On our helicopter drone, the swashplate's upper ring must turn with the rotor yet stay free to rise, sink and tilt. A hinged arm and a bought link do this; design the arm.

The datum is the arm's pivot axis, which crosses the mast axis squarely. The hub's sleeve there is 26 across. On each side a shoulder screw, 4 across and 4 long under its head, is screwed hard against the sleeve, with a 0.5 shim next to the sleeve.

The link is 26 long. Its ball sits on the ring, 37 from the mast axis and 29 below the pivot, and moves up or down by up to 18. Its other end is an eye 3.8 wide, in the plane of the mast, on the same kind of shoulder screw with an M3 thread.

The side force at the eye is about 15 N, at 1,300 rpm. Ten a year.

Reach comes first. At its lowest the ball is √(37² + 47²) = 60 from the pivot. An arm of 40 with the link of 26 reaches 66, so the pair never pulls straight and locks.

A fork straddles the sleeve. Its inner faces are 27.1 apart and its walls 3.35 thick, which leaves 0.05 at each shim and 0.1 under each screw head. It swings freely with little side play, on bores of 4.05. The rounded crotch lies about 5 beyond the sleeve, and just clears it when the arm is fully down.

The tip is set to one side, from 2 to 9 off the middle, so the eye runs in the mast's plane and its screw threads into solid metal.

Force hardly matters: 15 x 40 / 30 = 20 N at each fork wall. Low play and low mass do. The arm is milled from 7075 plate as one outline, 8 high, with the pivot and elbow holes drilled from the side.

CAD program (CadQuery, mm):

```python
"""Driver arm. Straddles the hub's sleeve; its pivot is the y axis."""

import cadquery as cq


def rounded(corners):
    """A face from corners (u, v), or (u, v, radius) where it has a radius of its own."""
    face = cq.Face.makeFromWires(cq.Wire.makePolygon([cq.Vector(*c[:2]) for c in corners], close=True))
    for u, v, *own in corners:
        if own:
            corner = min(face.Vertices(), key=lambda p: (p.Center() - cq.Vector(u, v)).Length)
            face = face.fillet2D(own[0], [corner])
    return face


SLEEVE_D = 26
DRIVER_L = 40
DRIVER_H = 8
DRIVER_SHIM = 0.5
EYE = 4

inner, outer = SLEEVE_D / 2 + DRIVER_SHIM + 0.05, SLEEVE_D / 2 + EYE - 0.1
profile = rounded([(-4.5, -outer, 1), (15, -outer, 12), (30, EYE / 2, 6), (DRIVER_L + 4, EYE / 2, 1), (DRIVER_L + 4, EYE / 2 + 7, 2), (32, EYE / 2 + 7, 10), (17, outer, 12), (-4.5, outer, 1),
                   (-4.5, inner), (13, inner, 8), (21, 3, 8), (18, -5, 8), (11, -inner, 8), (-4.5, -inner)])

arm = cq.Workplane("XY").newObject([profile]).extrude(DRIVER_H / 2, both=True)
arm = arm.cut(cq.Workplane("XZ").circle((EYE + 0.05) / 2).extrude(SLEEVE_D, both=True))
arm = arm.cut(cq.Workplane("XZ").center(DRIVER_L, 0).circle(3 / 2).extrude(-SLEEVE_D))

result = arm
```
